- Holds a vacuum switch with a display behind a window, leaning back 20 degrees so that an operator can read it from above.
- Datum: the line through two M3 threads in the base's top face, 28 mm apart; y runs outward to the operator.
- The switch has two M3 threads in its back, also 28 mm apart and 6 mm deep. They lie at y = 22.2, 16.7 mm above the base. The back is flat and leans with the display.
- The switch is 66 x 19 x 17 mm and weighs under 20 g. The real load is a thumb on its buttons, say 20 N, 4 mm below the screws' line.
- The base's screws are driven from above with the switch already in place.
- 300 a year.

Two flat faces at a fixed angle call for a bent sheet: 1.5 mm 5052, laser cut, bent once with a 2 mm inner radius, and tumbled to take off the burrs. No tool is needed for 300 a year.

The leg leans 20 degrees back over the foot, so the bend closes to 70 degrees. It lies flat on the switch's back, with its screws 17.8 mm up from the heel and 5 mm of sheet beyond them. The foot is 32.8 mm long. Its screws sit 28.3 mm from the heel, well clear of the leaning leg and switch, so a key comes straight down on them.

The thumb's 20 N acts 13.8 mm up the leg. At the bend that is 276 N mm over 15 mm³, or 18 MPa, so the switch won't give under the button. The 40 mm width leaves 6 mm from each hole's centre to the edge.

The part in build123d (millimetres):

```python
"""Switch bracket. Its origin is the heel, where the outer faces of foot and leg meet, 28.3 mm outward from the brief's datum. Here y runs inward, opposite to the brief's."""

import math
from build123d import *

CUP_H = 47
PLATE_T = 2
FILM_T = 0.2
SPONGE_SET = 1
BOSS_H = SPONGE_SET + FILM_T
BASE_T = 8
BASE_Z = CUP_H + PLATE_T + BOSS_H
DECK_Z = BASE_Z + BASE_T
WINDOW_X = -65.5
SWITCH_LEAN = 20
SWITCH_FACE = Location((WINDOW_X, -65.5, 77), (90 - SWITCH_LEAN, 0, 0))
SWITCH_DEPTH = 17
SWITCH_SCREW_X = 14
SWITCH_SCREW_UP = 4
BRACKET_T, BRACKET_W, BRACKET_R, BRACKET_TOE_Y, BRACKET_SCREW_Y = 1.5, 40, 2, -21.5, -26
CLEAR = {3: 3.4, 4: 4.5, 5: 5.5}  # clearance holes, ISO 273


def tangents(corners):
    """For each corner (x, y, radius) of a closed outline: where its arc begins and ends, its radius, and its turn in degrees, left positive."""
    arcs = []
    for before, (x, y, *radius), after in zip(corners[-1:] + corners[:-1], corners, corners[1:] + corners[:1]):
        r = radius[0] if radius else 0
        come, go = math.atan2(y - before[1], x - before[0]), math.atan2(after[1] - y, after[0] - x)
        turn = (go - come + math.pi) % math.tau - math.pi
        run = r * math.tan(abs(turn) / 2)
        arcs.append(((x - run * math.cos(come), y - run * math.sin(come)), (x + run * math.cos(go), y + run * math.sin(go)), r, math.degrees(turn)))
    return arcs


def profile(corners):
    """A sketch through corners (x, y) or (x, y, radius)."""
    arcs = tangents(corners)
    with BuildSketch() as sketch:
        with BuildLine():
            for (begin, end, r, turn), following in zip(arcs, arcs[1:] + arcs[:1]):
                if r:
                    RadiusArc(begin, end, -r if turn > 0 else r)
                if math.dist(end, following[0]) > 1e-6:
                    Line(end, following[0])
        make_face()
    return sketch.sketch


SWITCH_BACK = SWITCH_FACE * Pos(0, SWITCH_SCREW_UP, -SWITCH_DEPTH)
BRACKET_RISE = (SWITCH_BACK.position.Z - DECK_Z) / math.cos(math.radians(SWITCH_LEAN))  # along the leaning leg, from the heel to the screws
BRACKET_HEEL_Y = SWITCH_BACK.position.Y - BRACKET_RISE * math.sin(math.radians(SWITCH_LEAN))
BRACKET_LEG, BRACKET_FOOT = BRACKET_RISE + 5, BRACKET_TOE_Y - BRACKET_HEEL_Y

s, c = math.sin(math.radians(SWITCH_LEAN)), math.cos(math.radians(SWITCH_LEAN))
with BuildPart() as bracket:
    with BuildSketch(Plane.YZ):
        add(profile([(0, 0, BRACKET_R + BRACKET_T), (BRACKET_FOOT, 0), (BRACKET_FOOT, BRACKET_T), (BRACKET_T * (1 + s) / c, BRACKET_T, BRACKET_R),
                     (BRACKET_LEG * s + BRACKET_T * c, BRACKET_LEG * c - BRACKET_T * s), (BRACKET_LEG * s, BRACKET_LEG * c)]))
    extrude(amount=BRACKET_W / 2, both=True)
    with Locations((0, BRACKET_SCREW_Y - BRACKET_HEEL_Y, 0), Location((0, BRACKET_RISE * s, BRACKET_RISE * c), (90 - SWITCH_LEAN, 0, 0))):
        with GridLocations(2 * SWITCH_SCREW_X, 1, 2, 1):
            Cylinder(CLEAR[3] / 2, 2 * BRACKET_T, mode=Mode.SUBTRACT)

result = bracket.part
```
